The turning ring of a slew drive is both the outer race of its ball bearing and the wheel of its worm. Depths count down from its front face.

On the front, a plate with a 547.85 spigot, 4 high, is clamped by 36 M20 bolts on 584.2 mm and one M10 midway between two of them. Sixty 25 mm balls run on a 525.5 circle at depth 34, round an inner ring 522.5 across. The single-start, right-hand worm lies 339.1 from the axis at depth 47. The mesh is 125 teeth, module 5, 14.5° flanks, 4.8° helix, working depth 6, backlash 0.3. The ring is lowered along its own axis onto the waiting worm.

A gust puts 290 kN on the teeth, with 80 kN m of tilt. The housing leaves a radius of 322 and a depth of 74, but only 68 inside radius 267. It runs in grease, and we make 1,200 a year.

Teeth, bolts and balls share about 50 mm of radius, so the thin places set the sizes. The ring is 42CrMo4, turned from a rolled ring and hobbed, with raceway and flanks induction hardened.

The teeth run straight through the 66 mm width. The hob can run out, and the ring can slide over the worm with a slight turn. A 3.5 mm bevel on the entering ends helps them find the thread. They are stub teeth, 628 across the tips.

Only 4.2 mm of metal stands between the tooth roots and the M20 threads, so the flanks get a shallow case of about 1 mm. The raceway needs about 4 and has 6.7 mm to the same threads. Its groove is a pointed arch of 13 mm radius, which lets one row of balls take tilt and radial load. The threads are blind, 40 deep, which keeps water out of the teeth. A recess 548 wide and 4.5 deep centres the plate.

The part in CadQuery (millimetres):

```python
"""Gear ring, about its own Z. Heights count up from the housing's mounting face: the ring's back lies at 56.5 and its front face, the brief's datum, at 122.5."""

import math
import cadquery as cq

BOLTS, BOLT_THREAD = 36, 40  # M20, ISO 261
OUTPUT_BOLT_R = 584.2 / 2
PITCHES = {6: 1, 10: 1.5, 12: 1.75, 20: 2.5}
EDGE = 1
HUB_H = 54.5
WORM_Z = 75.5
RING_W, RACE_R, RING_GAP = 66, 525.5 / 2, 3
GEAR_Z = HUB_H + 2
PLATE_Z = GEAR_Z + RING_W
OUTER_R = RACE_R + RING_GAP / 2
BALL_Z = (HUB_H + PLATE_Z) / 2
ARCH_R, ARCH_OFFSET = 13, 0.34  # pointed arch: four contacts at 45 degrees
TEETH, MODULE, PRESSURE, HELIX, SHIFT, BACKLASH = 125, 5, 14.5, 4.8, -0.2, 0.3  # steep flanks push the worm little aside
PITCH_R = TEETH * MODULE / 2 / math.cos(math.radians(HELIX))
WORKING_DEPTH, TIP_ROOM = 1.2 * MODULE, 0.35 * MODULE  # stub teeth leave the worm a thick core, and its crest clears their root fillets
ROOT_R = PITCH_R + (SHIFT - 1.25) * MODULE
TIP_R = ROOT_R + TIP_ROOM + WORKING_DEPTH
FLANK = math.tan(math.radians(PRESSURE)) / math.cos(math.radians(HELIX))
BASE_R = PITCH_R / math.hypot(1, FLANK)
TWIST = math.degrees(math.tan(math.radians(HELIX)) / PITCH_R)  # a millimetre of width
TOOTH_LEAD = 4  # bevel on the ends that slide into mesh
PLATE_SCREW_ANGLE, PLATE_SCREW_LONG = 95, 20
RECESS_R = 274
RECESS_DEEP = 4.5
BOLT_ANGLES = [360 * k / BOLTS for k in range(BOLTS)]


def polar(r, angle):
    return r * math.cos(math.radians(angle)), r * math.sin(math.radians(angle))


def tap(body, angles, d, deep):
    """A blind thread, drilled three pitches deeper."""
    pitch = PITCHES[d]
    return (
        body.copyWorkplane(cq.Workplane("XY", origin=(0, 0, PLATE_Z)))
        .pushPoints([polar(OUTPUT_BOLT_R, a) for a in angles])
        .cboreHole(d - pitch, d, deep, depth=deep + 3 * pitch)
    )


def raceway(way):
    """A pointed arch that opens outward (1) or inward (-1)."""
    r = RACE_R + way * ARCH_OFFSET
    half_width = math.sqrt(ARCH_R**2 - ARCH_OFFSET**2)
    half_height = ARCH_R - ARCH_OFFSET
    return (
        cq.Workplane("YZ")
        .moveTo(r - half_width, BALL_Z)
        .threePointArc((r, BALL_Z + half_height), (r + half_width, BALL_Z))
        .threePointArc((r, BALL_Z - half_height), (r - half_width, BALL_Z))
        .close()
        .revolve(360, (0, 0, 0), (0, 1, 0))
    )


def half_tooth(r):
    """Degrees from the middle of a gear tooth to its flank."""
    involute = lambda r: math.sqrt((r / BASE_R) ** 2 - 1) - math.acos(BASE_R / r)
    return 90 / TEETH + math.degrees(involute(PITCH_R) - involute(r) + (SHIFT * MODULE * FLANK - BACKLASH / 2) / PITCH_R)


rise, fall = [
    [cq.Vector(*polar(r, way * half_tooth(r))) for r in (ROOT_R, (ROOT_R + TIP_R) / 2, TIP_R)]
    for way in (-1, 1)
]
tooth = [
    cq.Edge.makeThreePointArc(*rise),
    cq.Edge.makeThreePointArc(rise[2], cq.Vector(TIP_R, 0), fall[2]),
    cq.Edge.makeThreePointArc(*reversed(fall)),
    cq.Edge.makeThreePointArc(
        fall[0],
        cq.Vector(*polar(ROOT_R, 180 / TEETH)),
        cq.Vector(*polar(ROOT_R, 360 / TEETH - half_tooth(ROOT_R))),
    ),
]
first = TWIST * (GEAR_Z - WORM_Z) - 90  # a tooth stands in the worm's throat
places = [cq.Location((0, 0, GEAR_Z), (0, 0, 1), first + 360 * k / TEETH) for k in range(TEETH)]
wheel = cq.Wire.assembleEdges([edge.moved(place) for place in places for edge in tooth])

bore = (
    cq.Workplane("YZ")
    .polyline([
        (0, GEAR_Z),
        (OUTER_R, GEAR_Z),
        (OUTER_R, PLATE_Z - RECESS_DEEP),
        (RECESS_R, PLATE_Z - RECESS_DEEP),
        (RECESS_R, PLATE_Z),
        (0, PLATE_Z),
    ])
    .close()
    .revolve(360, (0, 0, 0), (0, 1, 0))
)
lead = (
    cq.Workplane("YZ")
    .polyline([(ROOT_R + EDGE, GEAR_Z), (TIP_R + EDGE, GEAR_Z), (TIP_R + EDGE, GEAR_Z + TOOTH_LEAD)])
    .close()
    .revolve(360, (0, 0, 0), (0, 1, 0))
)

ring = (
    cq.Workplane("XY", origin=(0, 0, GEAR_Z))
    .add(wheel)
    .toPending()
    .twistExtrude(RING_W, TWIST * RING_W)
    .cut(bore)
    .cut(lead)
    .cut(raceway(-1))
)
ring = tap(ring, BOLT_ANGLES, 20, BOLT_THREAD)
ring = tap(ring, [PLATE_SCREW_ANGLE], 10, PLATE_SCREW_LONG)

result = ring
```
